The operator looks into a robot cell through two slanted windows in a 2 mm steel wall. Measured in mm, back from the windows' front edge and up from the lower window's lowest corner, the lower window has corners (0, 404), (723, 0), (723, 498) and (0, 901), and the upper one (0, 1020), (723, 611), (723, 1102) and (0, 1517). M5 studs on the inside surround both together, with corner studs at (−15, 394), (738, −26), (738, 1112) and (−15, 1543). The spaces between corners are equal: six along the front, four on each other side. Frame posts leave room from −195 to 1,033 mm. Expect coolant splash, a knock from a 5 kg blank, and 20 K of warming after fitting. 50 cells a year.

One pane covers both windows, which saves a second row of studs on the bar between them. It is 5 mm polycarbonate, which dents where acrylic would shatter; how hard a blank it stops is to be tested. Coolant slowly makes bare polycarbonate brittle, so the sheet is one with a hard coat on both faces. The cut edges stay bare, so a pane is replaced when it crazes, or at the age that the sheet's maker sets. The outline is routed from sheet and the 18 holes are drilled in a jig.

The pane laps the windows by 28 mm or more, with the studs about halfway across.

Polycarbonate grows more than steel, by about 53 µm per metre and kelvin. The corner studs are 870 mm from the middle, so 20 K moves the pane there by 0.87 × 53 × 20 = 0.92 mm. The holes are 7 mm on 5 mm studs and allow 1.0 mm each way. The corners are rounded to 8 mm.

CAD program (CadQuery, mm):

```python
"""Wall pane. x runs back and y up, with the brief's datum at (297, 552); z = 0 lies on the wall's inner face."""

import cadquery as cq

WINDOW_Y, WINDOWS_Z = (297, 1020), ((2069, 1654, 1163, 1572), (1453, 1050, 552, 956))
PANE_T = 5  # polycarbonate, hard-coated on both faces against coolant
PANE_LAP = 28

WALL_PANE = [(WINDOW_Y[0] - PANE_LAP, WINDOWS_Z[0][0] + 50), (WINDOW_Y[1] + PANE_LAP, WINDOWS_Z[0][1] + 18), (WINDOW_Y[1] + PANE_LAP, WINDOWS_Z[1][2] - 50), (WINDOW_Y[0] - PANE_LAP, WINDOWS_Z[1][3] - 18)]
WALL_STUD_CORNERS = [(y + dy, z + dz) for (y, z), (dy, dz) in zip(WALL_PANE, ((13, -24), (-13, -8), (-13, 24), (13, 8)))]
WALL_STUDS = [(y0 + (y1 - y0) * k / count, z0 + (z1 - z0) * k / count) for (y0, z0), (y1, z1), count in zip(WALL_STUD_CORNERS, WALL_STUD_CORNERS[1:] + WALL_STUD_CORNERS[:1], (4, 4, 4, 6)) for k in range(count)]
PANE_HOLE = 7  # on M5 studs: at the farthest ones the pane moves 0.92 in 20 K

result = (
    cq.Workplane("XY")
    .polyline(WALL_PANE)
    .close()
    .extrude(PANE_T)
    .edges("|Z")
    .fillet(8)
    .faces(">Z")
    .workplane(origin=(0, 0, 0))
    .pushPoints(WALL_STUDS)
    .hole(PANE_HOLE)
)
```
